The steel worm that tilts a crawler's camera lies in an 8.5 mm hole, which runs right through an aluminium fork arm; this part closes the front of that hole and carries the worm's front end, and 120 are needed a year. Measured back from the arm's flat front end, which a guard covers, the worm's 3.96 mm journal ends at 2.5 mm and its shoulder, 5.5 mm across, stands at 6 mm. The worm turns at up to 180 rpm and pushes forward with up to 125 N, with greased, dry gas at 1.5 bar behind and sewage in front.

One closed bush can be bearing, thrust face and stopper together. Phosphor bronze suits a slow, greased steel journal, and the piece is simply turned from bar.

It is 8.54 mm across and pressed into the 8.5 mm hole with a sealing retainer, flush with the arm's end so that the guard lies flat. Its length of 5.9 mm leaves the worm's shoulder 0.1 mm of end play.

The journal runs in a 4 mm hole, 4 mm deep. It enters by 3.4 mm, so it never touches the bottom, and 1.9 mm of solid bronze keeps the gas in. The shoulder bears on the ring round the hole: 125 N on 11 mm² is 11 MPa, which is modest for bronze at this speed.

CAD program (CadQuery, mm):

```python
"""Arm plug. It lies along z, which points forward; the arm's flat front end is at z = 139."""

import cadquery as cq

LEAD = 0.5
PRESS = 0.04
END_PLAY = 0.1
FORK_TO = 139
TILT_Z = 126
WORM_BORE = 8.5
TILT_THRUST = 7


def make_arm_plug():
    start = TILT_Z + TILT_THRUST + END_PLAY
    return (
        cq.Workplane("XY", origin=(0, 0, start))
        .circle((WORM_BORE + PRESS) / 2)
        .extrude(FORK_TO - start)
        .faces("<Z")
        .chamfer(LEAD)
        .faces("<Z")
        .workplane()
        .hole(4, 4)
    )


result = make_arm_plug()
```
